Carry a gripper finger sideways from its jaw. Datum: a point on the jaw's top face, on its centreline; X toward the gripper's centre, Y sideways, Z away from the jaw.

The jaw offers a pad from X −18 to 12 with M5 threads at X 6 and −10, each with an 8 mm sleeve standing 1.8 mm proud. It lies in a housing channel 12 mm wide, whose walls rise to Z 2.5; above that you may spread out. At Y 95 a steel bar 15 mm wide, running along Z from Z 6, is bolted on with M5 screws at Z 21.5 and 39.5 and 6 mm dowels at Z 11.5 and 49.5, all at X 0.

At 8 bar the grip is about 180 N along X, acting at Y 116, Z 149, released and applied every cycle. The whole finger rides on a robot, so mass counts. 100 a year.

The grip bends the web at its foot with 180 × 105 mm = 19 N·m and twists it with about 24 N·m, every cycle. It is a bulky shape on a robot arm, so I choose 7075-T6, milled from solid.

A tenon 11.6 mm wide reaches down between the channel's walls to the jaw. The foot is 30 mm long for both screws, and from Y 11 outward the web is 15 mm wide, like the bar. Its front edge slopes at 23°, so the web deepens toward the bar's joint, where the dowels are 38 mm apart.

Pockets 5 mm deep on both faces take out weight and leave a 5 mm web inside 4.7 mm rims. The sloping rim carries load into the foot, so that pocket corner has a 15 mm radius, and the web's root 3 mm. The black anodic coat stays thin, because a thick hard coat would lower the fatigue strength.

The dowel holes are stepped at 10 mm, so each dowel is simply pressed home.

CAD program (CadQuery, mm):

```python
"""Left finger bracket."""

import math
import cadquery as cq

DRILL_POINT = 140
LEAD_IN = 0.3


class Bore:
    """A drilled hole, with the thread (size, depth) and the counterbore (diameter, depth) at its mouth."""

    def __init__(self, d, depth, tap=None, seat=None, lead=LEAD_IN):
        self.d = d
        self.depth = depth
        self.tap = tap
        self.seat = seat
        self.lead = lead


LENGTH = 96
SLEEVE_D = 8
SLEEVE_SEAT = 2
MOUTH_WIDTH = 12
SIDE_GAP = 0.2
NECK_WIDTH = MOUTH_WIDTH - 2 * SIDE_GAP
JAW_TOP_Z = 46.5  # under the housing's top: the finger's tenon reaches down between the lips
JAW_PAD_X = 18
JAW_SCREWS_X = (24, 40)
FINGER_X, FINGER_WIDTH = 30, 15
BRACKET_BACK_Z, BRACKET_FRONT_Z, BRACKET_TOP_Y, KNEE_Y, BRACKET_SLOPE = 52.5, 101.5, 95, 75.5, 23
FOOT_TOP_Y, FOOT_BOTTOM_Y = 11, -NECK_WIDTH / 2
POCKET_RIM, POCKET_TOP_Y, POCKET_BOTTOM_Y, POCKET_DEPTH, POCKET_R = 4.7, 68, 18, 5, 3.2
WEB_ROOT_R, POCKET_HEEL_R = 3, 15  # where the sloping rim carries the grip into the foot
FOOT_SEAT_Z = 54
FOOT_HEAD_SEAT = 9
M5_CLEAR = 5.5
FOOT_HOLE = Bore(M5_CLEAR, FOOT_SEAT_Z - JAW_TOP_Z, seat=(SLEEVE_D, SLEEVE_SEAT))
BAR_SCREW_PITCH, BAR_DOWEL_PITCH = 18, 38
BAR_JOINT_Z = (BRACKET_BACK_Z + BRACKET_FRONT_Z) / 2
DOWEL_TIGHT = 5.98
DOWEL_SET = 10
BRACKET_TAP = Bore(4.2, 12, tap=(5, 10))
BRACKET_DOWEL = Bore(3, 13, seat=(DOWEL_TIGHT, DOWEL_SET))  # the dowel is pressed down to the step
SIDES = (1, -1)


def drill(body, bore, points, normal):
    """Cuts a Bore into the body at each point of a face that looks along normal."""
    steps = [s for s in (bore.seat, bore.tap, (bore.d, bore.depth)) if s]
    profile, z = [(0, 0), (steps[0][0] / 2 + bore.lead, 0)], -bore.lead
    for d, depth in steps:
        profile += [(d / 2, z), (d / 2, -depth)]
        z = -depth
    profile.append((0, z - bore.d / 2 / math.tan(math.radians(DRILL_POINT / 2))))
    cutter = cq.Workplane("XZ").polyline(profile).close().revolve(360, (0, 0, 0), (0, 1, 0)).val()
    for p in points:
        body = body.cut(cq.Workplane(obj=cutter.moved(cq.Plane(origin=p, normal=normal).location)))
    return body


def slope_z(y, inset=0.0):
    """Height of the bracket's sloping edge over the jaw's top, or of a line so far inside it."""
    a = math.radians(BRACKET_SLOPE)
    return BRACKET_FRONT_Z - JAW_TOP_Z - (KNEE_Y - y) * math.tan(a) - inset / math.cos(a)


PAD = BRACKET_BACK_Z - JAW_TOP_Z
BRACKET_OUTLINE = [(FOOT_BOTTOM_Y, 0), (NECK_WIDTH / 2, 0), (NECK_WIDTH / 2, PAD), (BRACKET_TOP_Y, PAD),
                   (BRACKET_TOP_Y, slope_z(KNEE_Y)), (KNEE_Y, slope_z(KNEE_Y)), (FOOT_BOTTOM_Y, slope_z(FOOT_BOTTOM_Y))]
POCKET_OUTLINE = [(POCKET_BOTTOM_Y, PAD + POCKET_RIM), (POCKET_TOP_Y, PAD + POCKET_RIM),
                  *[(y, slope_z(y, POCKET_RIM)) for y in (POCKET_TOP_Y, POCKET_BOTTOM_Y)]]


def make_left_finger_bracket():
    joint = BAR_JOINT_Z - JAW_TOP_Z
    body = (
        cq.Workplane("YZ", origin=(FINGER_X - JAW_PAD_X, 0, 0))
        .polyline(BRACKET_OUTLINE).close()
        .extrude(-(LENGTH / 2 - JAW_PAD_X))
    )

    # the web stands narrower than the foot
    for s in SIDES:
        body = body.cut(
            cq.Workplane("YZ", origin=(s * FINGER_WIDTH / 2, 0, 0))
            .moveTo(FOOT_TOP_Y, 0)
            .rect(BRACKET_TOP_Y, BRACKET_FRONT_Z, centered=False)
            .extrude(s * FINGER_WIDTH)
        )
    body = (
        body.edges("|Z")
        .edges(cq.selectors.BoxSelector((-FINGER_WIDTH / 2 - 1, FOOT_TOP_Y - 1, 0),
                                        (FINGER_WIDTH / 2 + 1, FOOT_TOP_Y + 1, BRACKET_FRONT_Z)))
        .fillet(WEB_ROOT_R)
    )

    # a pocket in each side of the web
    for s in SIDES:
        pocket = (
            cq.Workplane("YZ", origin=(s * FINGER_WIDTH / 2, 0, 0))
            .polyline(POCKET_OUTLINE).close()
            .extrude(-s * POCKET_DEPTH)
        )
        pocket = pocket.edges("|X").edges("<Z or >Y").fillet(POCKET_R)
        pocket = pocket.edges("|X").edges("<Y").edges(">Z").fillet(POCKET_HEEL_R)
        body = body.cut(pocket)

    # screws down into the jaw
    body = drill(body, FOOT_HOLE, [(FINGER_X - x, 0, 0) for x in JAW_SCREWS_X], (0, 0, -1))
    body = body.cut(
        cq.Workplane("XY", origin=(0, 0, FOOT_HOLE.depth))
        .pushPoints([(FINGER_X - x, 0) for x in JAW_SCREWS_X])
        .circle(FOOT_HEAD_SEAT / 2)
        .extrude(slope_z(FOOT_TOP_Y))
    )

    # screws and dowels of the bar
    body = drill(body, BRACKET_TAP, [(0, BRACKET_TOP_Y, joint + s * BAR_SCREW_PITCH / 2) for s in SIDES], (0, 1, 0))
    body = drill(body, BRACKET_DOWEL, [(0, BRACKET_TOP_Y, joint + s * BAR_DOWEL_PITCH / 2) for s in SIDES], (0, 1, 0))
    return body


result = make_left_finger_bracket()
```
